Two stainless parts of a cold-water valve are screwed together until their faces meet, and this part seals the joint at 69 bar, and at 103 bar in test. It lies in a recess 30.6 mm across and 1.0 mm deep in the female part, whose M28 x 1 thread starts at the recess floor. The male part's M28 thread must pass through it during assembly, and a flat flange then closes the recess; 50,000 are needed a year.

The metal faces fix the final height at 1.0 mm, so the free thickness alone sets the squeeze. At 1.2 mm the ring gives up 0.2 mm, or 17 %.

PTFE flows into the turned surfaces, stands water indefinitely and is enclosed here, which limits its creep. It cannot be injection moulded, so the ring is turned and parted from sintered tube.

The 28.2 mm bore passes the M28 thread with 0.1 mm each side, and the 30.4 mm outside drops into the recess with the same play. The ring holds 122 mm³. Pressed to 1 mm against the recess wall, it reaches inwards to about 28 mm, the edge of the recess floor, so it fills its place without being driven far into the thread.

The model, in CadQuery:

```python
"""Body gasket."""

import cadquery as cq

GASKET_BORE, GASKET_D, GASKET_T = 28.2, 30.4, 1.2
bore = GASKET_BORE
outside = GASKET_D
thickness = GASKET_T

result = (
    cq.Workplane("XY")
    .circle(outside / 2)
    .circle(bore / 2)
    .extrude(thickness)
)
```
